- Rides on a carriage's side. It trips inductive switches in the beam and strikes the shock absorbers at both ends of travel.
- Datum: the beam's underside and middle plane; lengths from the carriage's middle.
- Carriage: side face 65 mm out, from 72 mm up. It has an upright groove 40.05 mm wide and 2 mm deep, with M6 threads 109 mm up at ±12 mm.
- Switches: flush with the beam's side, 56 mm out and 50 mm up. They need about 1 mm of air gap and must stay covered for the last 17.5 mm of travel.
- Absorbers: axis 68 mm out and 39 mm up, body 14 mm across. At the end of travel the body's face meets the dog; the body stands 18 mm out of its block.
- Blow: 1.9 kN along the travel.
- 150 a year.

An inductive switch senses steel best and the absorber needs a hard face, so one milled C45 piece does both jobs.

The upper part is 10 mm thick and fills the carriage's groove. The blow goes into the groove's flanks, not the screws. Where the dog leaves the carriage, 33 mm above the absorber, it bends with 1,900 x 33 = 62,700 N mm. On a section 40 mm long and 10 mm thick that is 24 MPa.

Below, the switch wants a long target and the absorber a short one. The target is therefore a 3 mm plate, 40 mm long, 1 mm off the beam. A fin 10 mm wide stands out from its middle to take the blow. At the end of travel the absorber's body lies beside the plate with 1 mm to spare; a thicker plate would hit it. The fin alone sees at most 1,900 x 13 / 217 = 114 MPa at its root, where 4.5 mm radii ease the corners.

The model, in build123d:

```python
"""Switch dog."""

import itertools
from collections import namedtuple
from build123d import *

Holes = namedtuple("Holes", "kind spots out d depth through sink", defaults=(False, 0))
FAR = (0, 1, 0)
PITCH = {3: 0.5, 4: 0.7, 5: 0.8, 6: 1, 8: 1.25, 10: 1.5, 14: 1.5, 30: 1.5}
TAP_DRILL = {3: 2.5, 4: 3.3, 5: 4.2, 6: 5, 8: 6.8, 14: 12.5, 30: 28.5}
CLEARANCE = {4: 4.5, 5: 5.5, 6: 6.6, 8: 9}
COUNTERBORE = {4: 8, 5: 10, 6: 11, 8: 15}
LEAD_IN = 0.5


def pm(v, about=0):
    return about - v, about + v


def grid(*axes):
    return list(itertools.product(*(a if isinstance(a, (tuple, list)) else (a,) for a in axes)))


CAR_W = 130
DOG_L, DOG_T, DOG_Z, DOG_NOSE, DOG_SCREW = 40, 8, (31, 118), (57, 58), (12, 109)
DOG_KEY, DOG_TARGET, FIN, FIN_TOP = 2, 3, 10, 52  # the dog lies in a groove of the carriage, and its fin strikes the absorbers
DOG_SCREWS = Holes("clear", grid(pm(DOG_SCREW[0]), CAR_W / 2 + DOG_T, DOG_SCREW[1]), FAR, 6, DOG_T + DOG_KEY, True)
CUT = Mode.SUBTRACT
BELOW = (Align.CENTER, Align.CENTER, Align.MAX)


def window(us, vs, mode=Mode.ADD, r=0):
    with Locations((sum(us) / 2, sum(vs) / 2)):
        sizes = abs(us[1] - us[0]), abs(vs[1] - vs[0])
        RectangleRounded(*sizes, r, mode=mode) if r else Rectangle(*sizes, mode=mode)


def outline(points, mode=Mode.ADD):
    turning = sum(a[0] * b[1] - a[1] * b[0] for a, b in zip(points, points[1:] + points[:1]))
    Polygon(*points[::1 if turning > 0 else -1], align=None, mode=mode)


def drill(*sets):
    for h in sets:
        with Locations(*(Plane(p, z_dir=h.out) for p in h.spots)):
            Cylinder((CLEARANCE[h.d] if h.kind == "clear" else h.d) / 2, h.depth, align=BELOW, mode=CUT)
            if h.sink:
                Cylinder(COUNTERBORE[h.d] / 2, h.sink, align=BELOW, mode=CUT)
            if h.kind == "tap" and not h.through:
                Cylinder(TAP_DRILL[h.d] / 2, h.depth + 3 * PITCH[h.d], align=BELOW, mode=CUT)
            if h.kind == "ream" and not h.through:
                Cylinder(h.d / 2 - 0.1, h.depth + 1, align=BELOW, mode=CUT)
            if h.kind in ("ream", "bore"):
                Cone(h.d / 2, h.d / 2 + LEAD_IN, LEAD_IN, align=BELOW, mode=CUT)


with BuildPart() as p:
    inner, outer = CAR_W / 2 - DOG_KEY, CAR_W / 2 + DOG_T
    with BuildSketch(Plane.YZ):
        outline([(DOG_NOSE[0], DOG_Z[0]), (outer, DOG_Z[0]), (outer, DOG_Z[1]), (inner, DOG_Z[1]), (inner, DOG_NOSE[1]), DOG_NOSE])
    extrude(amount=DOG_L / 2, both=True)
    with BuildSketch(Plane.XZ.offset(-outer)):
        for s in (-1, 1):
            window((s * FIN / 2, s * DOG_L), (0, FIN_TOP), r=4.5)
    extrude(amount=outer - DOG_NOSE[0] - DOG_TARGET, mode=CUT)
    drill(DOG_SCREWS)

result = p.part
```
